Between a drone's motor and its housing goes a mounting plate that carries 19 N of thrust, pulling it off its seats, and 0.34 N·m of torque. Angles count from one side of the motor's axis, with 90° toward the wing's back. The motor's base is 36 mm across, with M3 threads at 12.5 mm radius at 45° and 225° and at 9.5 mm radius at 135° and 315°. The housing takes M2 screws at 23.2 mm radius, at 0°, 180°, 225° and 315°. Its bore is 52 mm, but at this level the bore's centre lies 3.3 mm to the belly side of the motor's axis. A bracket for the controller hangs below on two M2 screws, 14.5 mm to each side. Cooling air and rain pass through here. Quantity: 120 a year.

Air must get past, so the plate is a star with 7 mm arms instead of a disc. Four arms reach 25.6 mm to the housing's screws. The two toward the back stop at 16 mm and carry only the motor: at full length they would run into the wall, since the bore is off-centre.

The thrust acts in line with the two side arms, so I let them take all of it. At the edge of the 18 mm hub, 9.5 N x 14.2 mm on a 7 x 2.5 mm section gives 19 MPa, little for 6061-T6. The 2.5 mm thickness also gives the bracket's M2 threads six turns in the plate itself, so no nuts are needed.

Outline and the 9 mm centre bore are laser-cut, and the screw holes are drilled in a jig so that motor and housing line up. Anodising protects the plate from the damp air.

CAD program (FreeCAD, mm):

```python
"""Motor plate."""

import math
import FreeCAD as App
import Part
from FreeCAD import Vector

FIT = 0.2  # play round printed and cut pieces
NACELLE_D = 54
NACELLE_WALL = 1
MOTOR_BASE = 36
MOTOR_CLOCK = 45  # so that its leads leave toward the belly
MOTOR_HOLES = [App.Rotation(Vector(0, 0, 1), MOTOR_CLOCK + 90 * k).multVec(Vector(r / 2, 0, 0)) for k, r in enumerate((25, 19, 25, 19))]  # M3 on the 19 and 25 cross
PLATE_T, PLATE_ARM, PLATE_HUB, PLATE_BORE, PLATE_SCREWS = 2.5, 7, 18, 9, 23.2
PLATE_ARMS, PLATE_STUBS = (0, 180, 225, 315), (45, 135)  # the ways of its long arms, and of those that only carry the motor
CRADLE_SCREW_X = 14.5
CLEAR = {2: 2.2, 2.2: 2.5, 3: 3.4}


def plate_holes():
    return [App.Rotation(Vector(0, 0, 1), turn).multVec(Vector(PLATE_SCREWS, 0, 0)) for turn in PLATE_ARMS]


def plate_arm(reach, turn):
    """An arm from the centre out to its round tip."""
    w = PLATE_ARM / 2
    x = reach - w
    a, b, c, d = Vector(0, -w, 0), Vector(x, -w, 0), Vector(x, w, 0), Vector(0, w, 0)
    outline = Part.Wire([
        Part.LineSegment(a, b).toShape(),
        Part.Arc(b, Vector(reach, 0, 0), c).toShape(),
        Part.LineSegment(c, d).toShape(),
        Part.LineSegment(d, a).toShape(),
    ])
    arm = Part.Face(outline).extrude(Vector(0, 0, PLATE_T))
    return arm.rotated(Vector(0, 0, 0), Vector(0, 0, 1), turn)


def plate_star():
    arms = []
    for turns, reach in ((PLATE_ARMS, NACELLE_D / 2 - NACELLE_WALL - 2 * FIT), (PLATE_STUBS, MOTOR_BASE / 2 - 2)):
        arms += [plate_arm(reach, turn) for turn in turns]
    star = Part.makeCylinder(PLATE_HUB / 2, PLATE_T).multiFuse(arms).removeSplitter()
    # the upright edges in the corners round the hub
    corners = [
        e for e in star.Edges
        if e.BoundBox.ZLength > PLATE_T / 2
        and math.hypot(e.CenterOfMass.x, e.CenterOfMass.y) < PLATE_HUB / 2 + 1
    ]
    return star.makeFillet(0.8, corners)


holes = [Part.makeCylinder(PLATE_BORE / 2, PLATE_T)]
holes += [Part.makeCylinder(CLEAR[3] / 2, PLATE_T, p) for p in MOTOR_HOLES]
holes += [Part.makeCylinder(CLEAR[2] / 2, PLATE_T, p) for p in plate_holes()]
holes += [Part.makeCylinder(2 / 2, PLATE_T, Vector(x, 0, 0)) for x in (-CRADLE_SCREW_X, CRADLE_SCREW_X)]

result = plate_star().cut(holes)
Part.show(result)
```
